The left arm of a small robot rolls outward from 0 to 100 degrees on a servo that stalls at 0.22 N m, and this part ties that joint to the chest. In mm from the waist axis at the robot's middle (x left, y back, z up), the chest offers a lug with its outer face at x 25, its top at z 33 and its rear end at y 22.5, with screw holes at x 19.5, y 10.7 and 18.5. The roll axis runs front to back at x 41.2, z 28.4; servo and holder fill y 7.6 to 40.5, with a 4.8 mm spline behind and a 3 mm pivot sleeve in front, and a servo tab sweeps 12.3 mm round the axis. A pivot screw in the lug at y 17.7, z 22.6 is driven from the left. Twenty are built yearly.

Holding the servo from one end would let the arm's weight bend its output, so this is a U with an arm at each end. The rear arm, 5 mm thick, is half of a split clamp for the spline; the front one, 2.5 mm, turns on the sleeve through a drilled 3.1 mm eye.

The web lies flat on the lug's outer face and is 3 mm thick. Its outer side is 13.2 mm from the roll axis, so the sweeping tab passes with 0.9 mm to spare. Behind the lug the web carries the stall torque in twist: 220 / (0.29 x 14 x 3²) = 6 MPa.

A 2.4 mm tab reaches over the lug's top and takes two screws from above. Its top is level with the fork's, which gives one flat face for the bed. Printed on that side in ABS, the arms bend along the layers. A 4.4 mm notch in the web's lower edge lets the pivot screw in.

The model, in FreeCAD:

```python
"""Left shoulder fork."""

import FreeCAD as App
import Part
from FreeCAD import Vector

X, Y, Z = Vector(1, 0, 0), Vector(0, 1, 0), Vector(0, 0, 1)


def both(half):
    return (-half, half)


PILOT, CLEAR, HEAD_ROOM, LEAD_IN = 1.6, 2.2, 4.4, 0.3  # for 2 mm thread-forming screws, each 4 mm or more in its pilot
PLAY = 0.3  # between faces that move past each other
EYE_BORE = 3.1
END_FLOAT = 0.1
IDLER_SLEEVE = 2
BREAK = 0.8  # radius of outside corners
SPLINE_D = 4.8
SPLINE_Z = (26, 32.4)
SPLINE_THREAD = 2.5
CRADLE_FLOOR = 4.4
HORN_Z, IDLER_Z, ARM_HALF = (29, 34), (-7.2, -4.7), 7
CLAMP_SLIT, CLAMP_PITCH, CLAMP_Z = 0.4, 8.4, 31.5
IDLER_SINK = -CRADLE_FLOOR - IDLER_SLEEVE + END_FLOAT - IDLER_Z[0]
CLAMP_SCREWS = [Vector(ARM_HALF, y, CLAMP_Z) for y in both(CLAMP_PITCH / 2)]  # the cap lies toward +x
PACK_PIVOT = (17.7, 22.6)
PACK_HALF = 15.5
REAR_LUG_X, REAR_LUG_END, REAR_LUG_TOP = (PACK_HALF + PLAY, 25), 22.5, 33
SHOULDER = Vector(41.2, 0, 28.4)
ROLL_HORN = App.Placement(SHOULDER + Vector(0, 12, 0), App.Rotation(X, -90))
FORK_WEB, FORK_TAB_Y = (REAR_LUG_X[1], 28), (6, REAR_LUG_END)
FORK_SCREWS = [Vector(19.5, y, SHOULDER.z + ARM_HALF) for y in (10.7, 18.5)]


def prism(axis, outline, span):
    """An outline of (u, v) or (u, v, corner radius), extruded along an axis."""
    if axis == "y":
        points = [Vector(p[0], span[0], p[1]) for p in outline]
        way = Y * (span[1] - span[0])
    else:
        points = [Vector(p[0], p[1], span[0]) for p in outline]
        way = Z * (span[1] - span[0])
    solid = Part.Face(Part.makePolygon(points + points[:1])).extrude(way)
    for point, p in zip(points, outline):
        if len(p) == 3:
            middle = point + way * 0.5
            edges = [e for e in solid.Edges if e.CenterOfMass.distanceToPoint(middle) < 0.01]
            solid = solid.makeFillet(p[2], edges)
    return solid


def rounded(u, v, radius=BREAK):
    return [(u[0], v[0], radius), (u[1], v[0], radius), (u[1], v[1], radius), (u[0], v[1], radius)]


def rod(d, span):
    """A cylinder on the z axis."""
    return Part.makeCylinder(d / 2, span[1] - span[0], Vector(0, 0, span[0]))


def pilots(screws, grip, length):
    """Pilot holes along -x with a lead-in, for screws that pass through grip first."""
    tools = []
    for p in screws:
        start = p - X * grip
        tools.append(Part.makeCylinder(PILOT / 2, length + 0.8 - grip, start, -X))
        tools.append(Part.makeCone(PILOT / 2 + LEAD_IN, PILOT / 2, LEAD_IN, start, -X))
    return tools


def idler_hole():
    """Turns on the sleeve of the idler screw, whose head lies in a spot face."""
    return [rod(EYE_BORE, IDLER_Z), rod(HEAD_ROOM, (IDLER_Z[0], IDLER_Z[0] + IDLER_SINK))]


def spline_socket():
    """For the 4.8 mm servo spline and its M2.5 centre screw."""
    return [
        rod(SPLINE_D, (HORN_Z[0], SPLINE_Z[1])),
        rod(SPLINE_THREAD + 0.3, HORN_Z),
        Part.makeCone(SPLINE_D / 2 + LEAD_IN, SPLINE_D / 2, LEAD_IN, Vector(0, 0, HORN_Z[0])),
    ]


def u_bracket(base):
    """A U round a servo: its base lies between two values of x, and its horn arm ends at the clamp's slit."""
    outer, inner = base
    end = -CLAMP_SLIT / 2
    body = prism("y", [(outer, IDLER_Z[0], BREAK), (outer, HORN_Z[1], BREAK), (end, HORN_Z[1]), (end, HORN_Z[0]), (inner, HORN_Z[0]), (inner, IDLER_Z[0])], both(ARM_HALF))
    # the thin arm, from its round end to the base
    arm = prism("z", [(ARM_HALF, -ARM_HALF, 5), (inner, -ARM_HALF), (inner, ARM_HALF), (ARM_HALF, ARM_HALF, 5)], IDLER_Z)
    return body.fuse(arm).removeSplitter()


def make_left_shoulder_fork():
    piece = u_bracket([x - SHOULDER.x for x in FORK_WEB])
    clamp_pilots = pilots(CLAMP_SCREWS, ARM_HALF + CLAMP_SLIT / 2, 2 * ARM_HALF)
    for tool in idler_hole() + spline_socket() + clamp_pilots:
        piece = piece.cut(tool)
    piece = piece.transformed(ROLL_HORN.toMatrix())

    tab = prism("z", rounded((REAR_LUG_X[0] + 0.5, FORK_WEB[1] - 1), FORK_TAB_Y), (REAR_LUG_TOP, SHOULDER.z + ARM_HALF))
    piece = piece.fuse(tab).removeSplitter()
    for p in FORK_SCREWS:
        piece = piece.cut(Part.makeCylinder(CLEAR / 2, 3, p, -Z))
    # way in for the pack's pivot screw
    way_in = Part.makeCylinder(HEAD_ROOM / 2, FORK_WEB[1] - FORK_WEB[0], Vector(FORK_WEB[0], *PACK_PIVOT), X)
    return piece.cut(way_in).removeSplitter()


result = make_left_shoulder_fork()
Part.show(result)
```
